Two of these, 80 a year, carry the steering-hinge bearings of an articulated loader on its front frame, and the upper one also spreads the tilt cylinder's 1230 kN rearward thrust from two lugs 78 mm either side of the middle out to two tower plates. From the vertical hinge axis, the frame's bulkhead face lies 345 mm ahead, and the 25 mm tower plates behind it have their inner faces 319 mm either side. The bearing housing has a 170 mm body and a 250 mm flange on top, held by six M16 at (±55, ±92) and (0, ±107) mm; the hinge pulls up to 300 kN lengthwise, and the rear frame's bosses leave 118 mm of height at the pin.

The piece is bracket and beam in one, so its root is 688 mm wide, out to the towers' outer faces, and it narrows to a 150 mm radius round the hinge.

As a beam it sees 615 kN × 0.253 m = 156 kN m. The weakest section is on the centreline, through the housing hole; at 60 mm thick it carries about 107 MPa, without counting the bulkhead. The hinge's 300 kN adds about 50 MPa beside the housing, where the bolt holes leave 49 mm on each side.

Sixty millimetres also gives the M16 threads ample length and leaves height for flange and cap between the bosses.

S355 plate is flame-cut. The housing's seat is milled and the threads are tapped after welding, so that weld distortion doesn't tilt the bearing. Two plain 11 mm holes, 150 mm ahead of the hinge axis, clamp it on the mill; with the weld to the bulkhead they hold the tongue well enough. A third hole 115 mm behind the axis would lie inside the seat: the flange reaches out to 125 mm, and an M10 screw's head, from 106 to 124 mm, would stand in the cutter's way. That hole would also raise the stress on the centreline from about 107 MPa to 125.

CAD program (CadQuery, mm):

```python
"""Tongue."""

import math
import cadquery as cq

HANDS = (-1, 1)  # left, right
BULK_X = 345
TONGUE_T = 60
HOUSING_D = 170
HOUSING_BOLTS = [(x, hand * y) for hand in HANDS for x, y in ((-55, 92), (0, 107), (55, 92))]
TONGUE_CLAMPS = [(-150, -110), (-150, 110)]  # hold it on the mill, clear of the housing's seat
PLATE_T = 25
LONG = 282
ARM_Y = 460
TOWER_IN = ARM_Y - LONG / 2
CLEAR = {8: 9, 10: 11, 12: 13.5, 16: 17.5, 20: 22, 24: 26}

half = TOWER_IN + PLATE_T
nose_r = 150

# The straight sides run from the back corners tangent to the round nose
angle = math.atan2(half, -BULK_X) - math.acos(nose_r / math.hypot(BULK_X, half))
tangent_x, tangent_y = nose_r * math.cos(angle), nose_r * math.sin(angle)

plate = (
    cq.Workplane("XY")
    .moveTo(-BULK_X, -half)
    .lineTo(tangent_x, -tangent_y)
    .threePointArc((nose_r, 0), (tangent_x, tangent_y))
    .lineTo(-BULK_X, half)
    .close()
    .extrude(TONGUE_T)
    .faces(">Z")
    .workplane(origin=(0, 0, 0))
    .hole(HOUSING_D)
    .pushPoints(HOUSING_BOLTS)
    .hole(16)
    .pushPoints(TONGUE_CLAMPS)
    .hole(CLEAR[10])
)

result = plate
```
